Our delivery robot takes a 50 kg locker box sideways onto its deck. Design the rear one of the two tracks on which the box slides; 100 a year.

Datum: the robot's middle, x to the left. The track lies across the deck from x = -206 to 260 mm, centred 148 mm behind the middle, on a flat aluminium deck plate 4.8 mm thick. A slide tape, 45 wide and 1 mm thick, is stuck on top, and its surface must be 51.8 mm above the deck, in line with the stations. A guide bar on the box runs 175 mm behind the middle, beside the track.

At x = -206 an acetal nose adjoins. Its tongue, 41 wide, 16 high and 18 long, enters the track's end 4.8 mm above the deck; an M4 screw holds it from below, at x = -197.

The box may rest on this track alone for a moment: 490 N. The track must stay parallel to its partner after removal. Fix it from under the deck. Drips and scuffs are normal.

Height decides the section: 51.8 mm less the tape is 50.8 mm, a standard size of square tube. So the rail is sawn from stock, 466 mm long, and no face needs machining. Its outer side stands 173.4 mm behind the middle, which leaves the guide bar 1.6 mm.

The 4.76 mm wall suits both other tasks. It leaves a 41.3 mm bore for the nose's tongue, which rests on the tube's floor, and it is thick enough to be tapped M4 directly. The deck plate is much softer than the rail, so the rail must bear the box by itself. It does: as an aluminium tube held only at its ends, with 490 N in the middle, it would sag 0.05 mm at a stress of 5 N/mm².

Four M4 threads in the lower wall take screws from below and leave the top smooth for the tape. Two reamed 5 mm holes, 240 mm apart, take dowels that bring the rail back parallel. A 4.5 mm hole at x = -197 passes the nose's screw. Powder coating resists drips and scuffs; threads and fits are masked.

CAD program (build123d, mm):

```python
"""Rear rail. x counts from the robot's middle, y rearward from the rail's own middle (148 behind the robot's), z up from the rail's underside."""

from build123d import *

RAIL_SIZE = 50.8
RAIL_WALL = 4.76
RAIL_X = (-206, 260)
NOSE_SPIGOT = (18, 41, 16)
TUBE = 19.05
TUBE_WALL = 1.5
TUBE_R = 3
RAIL_SCREW_X = (-175, -30, 130, 235)
RAIL_DOWEL_X = (-150, 90)
LOW = (Align.CENTER, Align.CENTER, Align.MIN)
CLEAR = {3: 3.4, 4: 4.5, 5: 5.5, 6: 6.6, 8: 9}
NOSE_SCREW_X = RAIL_X[0] + NOSE_SPIGOT[0] / 2


def box_tube(length, w=TUBE, h=TUBE, wall=TUBE_WALL, holes=(), d=0):
    """A tube along x, about its middle, drilled upright through both walls."""
    with BuildPart() as tube:
        with BuildSketch(Plane.YZ):
            RectangleRounded(w, h, TUBE_R)
            if wall < TUBE_R:
                RectangleRounded(w - 2 * wall, h - 2 * wall, TUBE_R - wall, mode=Mode.SUBTRACT)
            else:
                Rectangle(w - 2 * wall, h - 2 * wall, mode=Mode.SUBTRACT)
        extrude(amount=length / 2, both=True)
        for x in holes:
            with Locations((x, 0, 0)):
                Cylinder(d / 2, h, mode=Mode.SUBTRACT)
    return tube.part


with BuildPart() as rail:
    add(Pos(sum(RAIL_X) / 2, 0, RAIL_SIZE / 2) * box_tube(RAIL_X[1] - RAIL_X[0], RAIL_SIZE, RAIL_SIZE, RAIL_WALL))
    for d, places in ((4, RAIL_SCREW_X), (5, RAIL_DOWEL_X), (CLEAR[4], [NOSE_SCREW_X])):
        with Locations(*[(x, 0) for x in places]):
            Cylinder(d / 2, RAIL_WALL, align=LOW, mode=Mode.SUBTRACT)

result = rail.part
```
